- Elbow end of a robot's forearm. It turns on the elbow axis and holds the motor and reducer that roll the forearm.
- Datum: where the elbow axis (x, to the right) meets the forearm's axis (y, forward).
- Elbow reducer, on the right: output face at x = 100, hub 84 mm, eight M8 screws on 60 mm, driven from inside. Its still case begins at x = 104.
- Roll drive: a 110 mm motor plate seats at y = 80, with ten M5 on 96 mm. The 60 mm square motor reaches back to y = −38.
- A 90 x 110 x 12 mm shaft seal closes the front at y = 150.
- The motor's cable, with an 18 mm plug, enters from below at y = 10. Its seal has two M3 screws on 27 mm.
- Load: 125 N m about the elbow, 340 N m at peak.
- Folded, the elbow's socket lies at x = 89.
- Rain and splashes. 20 a year, red.

A barrel for the motor and a side arm to the elbow meet at right angles, and both must be hollow. That is a sand casting with one core, in A356-T6.

The barrel is 136 mm across with 5 mm walls, and narrows to 122 mm at the front. Its side reaches x = 68, which leaves 21 mm to the folded elbow's socket. One 110 mm bore runs from the mouth to y = 80, so motor plate and shaft seal share the same centre.

The side arm is 94 mm across outside and 81 mm inside near its end. At 340 N m its shear stress is about 5 MPa.

The elbow's M8 screws can only be reached from inside. I put a 77 mm opening opposite them: their heads span 60 + 13 = 73 mm, so a key gets straight in before the motor is fitted. It also lets fingers plug in the motor, and a screwed cover shuts it. The floor under the heads is spot-faced to 10 mm.

Below, a boss with a 20 mm hole passes the plug.

The part in CadQuery (millimetres):

```python
"""Forearm root."""

import math
import cadquery as cq

FORE_ASIDE = 148
PITCH = {3: 0.5, 5: 0.8}
CLEAR = {8: 9}
LEAD_IN = 0.5                            # chamfer of a seat
WAVE_32_OUT, WAVE_32_HUB, WAVE_32_HUB_PCD, WAVE_32_HUB_N = 36, 84, 60, 8
WAVE_25_CASE_PCD, WAVE_25_CASE_N = 96, 10
HUB_SEAT = 3
ALONG_X, ALONG_Y = cq.Plane.named("YZ"), cq.Plane.named("ZX")


def spin(profile, on):
    """Revolves a profile of (r, z) about the plane's normal; a third number rounds that corner."""
    sketch = cq.Workplane(cq.Plane(on.origin, on.xDir, -on.yDir)).moveTo(*profile[0])
    for before, here, after in zip(profile, profile[1:], profile[2:] + profile[:1]):
        if len(here) == 2:
            sketch = sketch.lineTo(*here)
            continue
        p, r = cq.Vector(*here[:2]), here[2]
        u, v = ((cq.Vector(*q[:2]) - p).normalized() for q in (before, after))
        half = u.getAngle(v) / 2
        start, end = p + u * (r / math.tan(half)), p + v * (r / math.tan(half))
        middle = p + (u + v).normalized() * (r / math.sin(half) - r)
        sketch = sketch.lineTo(start.x, start.y).threePointArc((middle.x, middle.y), (end.x, end.y))
    return sketch.close().revolve(360, (0, 0, 0), (0, 1, 0))


def bore(d, mouth, floor, on):
    """A machined seat with its lead-in."""
    way = math.copysign(LEAD_IN, floor - mouth)
    return spin([(0, mouth), (d / 2 + LEAD_IN, mouth), (d / 2, mouth + way), (d / 2, floor), (0, floor)], on)


def tapped(mouths, m, depth):
    """Threaded holes, with the core drilled deeper than the thread."""
    r, core, deep = m / 2, (m - PITCH[m]) / 2, depth + 3 * PITCH[m]
    tip = deep + core * math.tan(math.radians(20))
    tool = spin([(0, 0), (r, 0), (r, -depth), (core, -depth), (core, -deep), (0, -tip)], cq.Plane.named("XY")).val()
    return mouths.eachpoint(lambda place: tool.moved(place), useLocalCoordinates=True)


ROOT_FRONT = 150
J3_GEAR_X = -12
ROOT_R, ROOT_NOSE_R, ROOT_REAR, ROOT_LEFT, ROOT_FLOOR = 68, 61, -66, -71, 10
ROOT_SEAT = J3_GEAR_X + FORE_ASIDE - WAVE_32_OUT
ROOT_RIGHT = ROOT_SEAT + HUB_SEAT
J4_GEAR_Y, J4_PLATE = 104, 24
J4_MOTOR_Y = J4_GEAR_Y - J4_PLATE
SEAL_D = 110
ROOT_OPENING, ROOT_COVER_D, ROOT_COVER_PCD = 77, 96, 87
ROOT_LID = cq.Plane((ROOT_LEFT, 0, 0), (0, 1, 0), (-1, 0, 0))
ROOT_CABLE = cq.Plane((0, 10, -ROOT_R - 4), (1, 0, 0), (0, 0, -1))        # boss for the roll motor's cable
ENTRY_HOLE = 20
ENTRY_PCD = 27

# skin, with every hollow edge of the casting filleted
root_skin = (
    spin([(0, ROOT_REAR), (ROOT_R, ROOT_REAR + 3, 45), (ROOT_R, 45, 200), (ROOT_NOSE_R, 105, 200), (ROOT_NOSE_R, ROOT_FRONT), (0, ROOT_FRONT)], ALONG_Y)
    .union(spin([(0, 20), (54, 20), (47, 75, 60), (47, ROOT_RIGHT), (0, ROOT_RIGHT)], ALONG_X))
    .union(spin([(0, -40), (52, -40), (ROOT_COVER_D / 2 + 0.5, 0), (0, 0)], ROOT_LID))
    .union(spin([(0, -14), (21, -14), (18, 0, 2), (0, 0)], ROOT_CABLE))
)
root_skin = (
    root_skin.edges()
    .filter(lambda e: e.geomType() not in ("LINE", "CIRCLE") and e.Length() > 1)
    .fillet(4)
)

# rooms
floor = ROOT_SEAT - ROOT_FLOOR - 2.2
root_rooms = (
    spin([(0, ROOT_REAR + 5), (ROOT_R - 5, ROOT_REAR + 8, 40), (ROOT_R - 5, 44, 60), (61.5, 60, 4), (42, 63, 3),
          (42, J4_MOTOR_Y + 2), (52.5, J4_MOTOR_Y + 3, 2), (52.5, ROOT_FRONT), (0, ROOT_FRONT)], ALONG_Y)
    .union(spin([(0, 20), (47, 20), (40.5, 75, 30), (40.5, floor, 2), (0, floor + 0.7)], ALONG_X))
    .union(cq.Workplane(ROOT_LID).circle((ROOT_OPENING - 5) / 2).extrude(-40))
)

# machined seats
forearm_root = (
    root_skin.cut(root_rooms)
    .cut(bore(WAVE_32_HUB, ROOT_RIGHT, ROOT_SEAT, ALONG_X))
    .cut(bore(ROOT_OPENING, 0, -30, ROOT_LID))
    .cut(bore(SEAL_D, ROOT_FRONT, J4_MOTOR_Y, ALONG_Y))
)

# screws of the hub, and flats for their heads
hub_depth = ROOT_FLOOR + 3
hub_screws = (
    cq.Workplane("YZ", origin=(ROOT_SEAT, 0, 0))
    .polarArray(WAVE_32_HUB_PCD / 2, 180 / WAVE_32_HUB_N, 360, WAVE_32_HUB_N)
    .circle(CLEAR[8] / 2).extrude(-hub_depth)
)
hub_spots = (
    cq.Workplane("YZ", origin=(ROOT_SEAT - hub_depth, 0, 0))
    .polarArray(WAVE_32_HUB_PCD / 2, 180 / WAVE_32_HUB_N, 360, WAVE_32_HUB_N)
    .circle(15 / 2).extrude(3)
)
forearm_root = forearm_root.cut(hub_screws).cut(hub_spots)

# threads of the cover, the roll gear and the cable entry
cover_ring = cq.Workplane(ROOT_LID).polarArray(ROOT_COVER_PCD / 2, 45, 360, 4)
case_ring = (
    cq.Workplane("ZX", origin=(0, J4_MOTOR_Y, 0))
    .polarArray(WAVE_25_CASE_PCD / 2, 180 / WAVE_25_CASE_N, 360, WAVE_25_CASE_N)
)
entry_ring = cq.Workplane(ROOT_CABLE).pushPoints([(ENTRY_PCD / 2, 0), (-ENTRY_PCD / 2, 0)])
forearm_root = (
    forearm_root.cut(tapped(cover_ring, 3, 7))
    .cut(tapped(case_ring, 5, 12.5))
    .cut(cq.Workplane(ROOT_CABLE).circle(ENTRY_HOLE / 2).extrude(-11))
    .cut(tapped(entry_ring, 3, 7))
)

# Drilled dots. Those of two links meet with the upper arm upright and the forearm level, and tell the motor's turn when the encoders are set
for mark in ((ROOT_RIGHT - 5, 0, 47 + 0.5), (0, ROOT_FRONT - 5, ROOT_NOSE_R + 0.5)):
    forearm_root = forearm_root.cut(cq.Workplane("XY", origin=mark).circle(3 / 2).extrude(-1.5))

result = forearm_root
```
